- Arm of a 1.6 kg quadcopter, from its middle to one rotor.
- Datum: the rotor's axis; distances run inward along the arm.
- Inner end: held between two flat plates 12 mm apart, with vertical M3 bolts at 220 and 244 mm.
- Outer end: enters a pocket 12.3 mm square that runs from 32 to 60 mm, with a vertical M3 bolt at 46 mm.
- A speed controller and cables are tied along it.
- Loads: 15 N upward at the rotor; in a hard landing 64 N upward on the foot, 19 mm inward of the rotor.
- Every gram costs flight time. Outdoors, sun and damp.
- 80 a year.

A square tube suits both ends: flat plates clamp it without saddles, and the square pocket stops it from turning. The plates' gap and the pocket set 12 mm outside.

The landing decides the wall. At the bolt 220 mm in, it bends the arm with 64 N × 201 mm = 12.9 N m. A 1 mm wall, less its two 3.4 mm bolt holes, keeps 115 mm³, so the stress is 112 MPa; 6063-T6 yields at about 170 MPa. Flight itself asks only 15 × 220 = 3.3 N m, or 29 MPa.

The tube is 222 mm long and weighs about 26 g. It starts at the pocket's floor and ends 10 mm past the innermost bolt. It is sawn from stock, drilled through at 10, 34 and 208 mm from its inner end, and anodised.

The model, in FreeCAD:

```python
"""Boom. It lies along z: z = 0 is its inner end, 254 mm from the rotor's axis, and +z points out to the rotor; +x points up."""

import FreeCAD as App
import Part
from FreeCAD import Vector

X = Vector(1, 0, 0)
CLEAR = {3: 3.4, 4: 4.5, 5: 5.5, 6: 6.6, 8: 9, 10: 11}  # ISO 273 clearance holes
BOOM = 12
BOOM_WALL = 1
BOOM_L = 222
BOOM_HOLES = (10, 34)
BOOM_PIN = 14


def tube(length, size, wall):
    inner = size - 2 * wall
    outside = Part.makeBox(size, size, length, Vector(-size / 2, -size / 2, 0))
    inside = Part.makeBox(inner, inner, length, Vector(-inner / 2, -inner / 2, 0))
    return outside.cut(inside)


boom = tube(BOOM_L, BOOM, BOOM_WALL)
holes = [Part.makeCylinder(CLEAR[3] / 2, 2 * BOOM, Vector(-BOOM, 0, z), X) for z in (*BOOM_HOLES, BOOM_L - BOOM_PIN)]
boom = boom.cut(holes)

result = boom
Part.show(result)
```
